Design the front closing panel of a pasta machine. It hides the foremost cutter, guides the sheet into it from above, and is the face that the buyer sees. In mm, with y rearward and z above the table:

- Side plates: 1.2 thick, inner faces 180 apart. Their front edge slopes from (-79.5,140.5) to (-100,100), with both corners rounded to a radius of 8; stay behind it. Covers enclose the plates' outer sides and leave 15 free past the inner faces at the slots.
- Slots in both plates, 4.2 × 1.5: at (-72.2,132.5), lying at 145° to the y axis, and at (-88.3,107.4), lying at 153°.
- Foremost cutter: 17 across, axis at (-71,119.5).
- Cross tube: 8 across, at (-84.5,112.5).

One plate goes on last, over every cross strip together; the next strips' tabs reach 3.6 past its inner face and should enter after yours. The panel carries no working load, only a hand's touch. Dough and flour reach it, and it is cleaned with a brush. Quantity: 50,000 yearly.

The slots give the slopes of the top and bottom legs, and the plates' front edge gives the face between them. I run a 31 mm face parallel to that edge, just behind it, so the panel looks flush and the plates protect it.

At the top, a 12.5 mm leg falls inward at 35° and ends about 2.6 mm from the cutter, which leads the sheet in. At the bottom, a 9.5 mm leg turns back under the cross tube. It stiffens the face and keeps the cut edge away from fingers.

Polished 430 stainless, 0.6 mm thick, needs no coating on the visible face. The panel is blanked and folded in a progressive die, with 0.8 mm inside radii. Two pointed tabs at each end hold it without screws. They reach 4.6 mm past the plates' inner faces, 1 mm further than the next ones, so they enter first. The body is 179.5 mm long, 0.5 mm less than the space.

The part in FreeCAD (millimetres):

```python
"""Front guard.

X and Y are the brief's y and z; Z runs across the machine, from midway between the side plates.
"""

import FreeCAD as App
import Part
from FreeCAD import Vector
from math import cos, radians, sin


def toward(start, length, heading):
    return start[0] + length * cos(radians(heading)), start[1] + length * sin(radians(heading))


WIDTH = 180
FLOAT = 0.25
STRIP_W, GUARD_Z = WIDTH - 2 * FLOAT, 138
TAB_POINT = 1.1
GUARD_SHEET = (3.9, 4.6, 0.6, 0.8)
FRONT_GUARD = ((-80, GUARD_Z), [(12.5, 145), (31, 243), (9.5, 333)], [(0, 3), (2, 6.5)], *GUARD_SHEET)


def corners(corner, legs):
    """The middle line of a folded strip."""
    length, heading = legs[0]
    points = [toward(corner, -length, heading)]
    for leg in legs:
        points.append(toward(points[-1], *leg))
    return points


def side(points, legs, distance):
    """The sharp-cornered line at a distance to the left of the middle line."""
    headings = [heading for _, heading in legs]
    turns = zip(points, headings[:1] + headings, headings + headings[-1:])
    return [
        toward(point, distance / cos(radians((after - before) / 2)), (before + after) / 2 + 90)
        for point, before, after in turns
    ]


corner, legs, tabs, tab_width, tab_length, thickness, radius = FRONT_GUARD
points = corners(corner, legs)

# The folded sheet, with both bends turning left
inside, outside = side(points, legs, thickness / 2), side(points, legs, -thickness / 2)
outline = [Vector(x, y, -STRIP_W / 2) for x, y in outside + inside[::-1]]
profile = Part.Face(Part.makePolygon(outline + outline[:1]))
result = profile.extrude(Vector(0, 0, STRIP_W))
for bends, bend_radius in ((inside[1:-1], radius), (outside[1:-1], radius + thickness)):
    middles = [Vector(x, y, 0) for x, y in bends]
    edges = [
        edge for edge in result.Edges
        if any(edge.CenterOfMass.distanceToPoint(middle) < 0.001 for middle in middles)
    ]
    result = result.makeFillet(bend_radius, edges)

# The pointed tabs at both ends
tab_span = WIDTH + 2 * tab_length
tab = Part.makeBox(
    tab_width, thickness, tab_span, Vector(-tab_width / 2, -thickness / 2, -tab_span / 2)
)
tab = tab.makeChamfer(
    TAB_POINT, [edge for edge in tab.Edges if abs(edge.tangentAt(edge.FirstParameter).y) > 0.9]
)
for leg, along in tabs:
    heading = legs[leg][1]
    x, y = toward(points[leg], along, heading)
    result = result.fuse(tab.rotated(Vector(0, 0, 0), Vector(0, 0, 1), heading).translated(Vector(x, y, 0)))

result = result.removeSplitter()
Part.show(result)
```
